A swinging gate closes behind an aircraft's nose wheel and helps to carry it. This beam is the gate's backbone. Datum: the gate's hinge axis, and the floor for heights.

- Lies between two end plates, whose facing sides are 70 and 530 mm from the hinge axis.
- The gate is held at the hinge and by a hook 615 mm from it.
- Worst load from the tyre, near the middle: 27 kN rearward and 27 kN down.
- The ramp's flat top plate rests on it, with its underside at 190 mm. At that height the ramp's slope leaves 58 mm front to back, and more lower down.
- Stays at least 50 mm above the floor.
- Used outdoors; 40 a year.

Treated as a bar held at hinge and hook, the beam sees 27 kN × 615 mm / 4 = 4.2 kN m in each direction. Depth front to back is scarce under the slope, while height is available, so an upright rectangle suits the space.

I use rectangular tube of S355, 60 mm deep, 120 mm high, with an 8 mm wall. The two bendings together give about 160 MPa at a corner, before the welded ramp adds any stiffness. Its top lies flat under the ramp's plate, and its underside stays 70 mm above the floor. The tube's rounded front corner clears the bend of the ramp.

Square saw cuts at 460 mm let it butt against both end plates, which keep rain out. A 6 mm hole at mid-length vents the tube while the second end is welded. The beam is painted with the finished gate.

The part in CadQuery (millimetres):

```python
"""Gate beam, drawn along z from the end plate by the hinge, 70 from the hinge axis.

x runs rearward and y up, both from the middle of the section, which lies 130 above the floor."""

import cadquery as cq

THICK = 20
RAMP_HALF = 250
BEAM_W, BEAM_H, BEAM_WALL, BEAM_FROM, BEAM_TO = 60, 120, 8, -RAMP_HALF, RAMP_HALF - 2 * THICK


def box_tube(w, h, wall, length):
    """Hollow section along z from 0, w along x. The vent lets the air out in welding."""
    outer = cq.Workplane("XY").rect(w, h).extrude(length).edges("|Z").fillet(2 * wall)
    inner = (
        cq.Workplane("XY")
        .rect(w - 2 * wall, h - 2 * wall)
        .extrude(length)
        .edges("|Z")
        .fillet(wall)
    )
    vent = (
        cq.Workplane("XZ", origin=(0, 0, length / 2))
        .workplane(offset=h / 2 - wall - 1)
        .circle(6 / 2)
        .extrude(h / 2)
    )
    return outer.cut(inner).cut(vent)


result = box_tube(BEAM_W, BEAM_H, BEAM_WALL, BEAM_TO - BEAM_FROM)
```
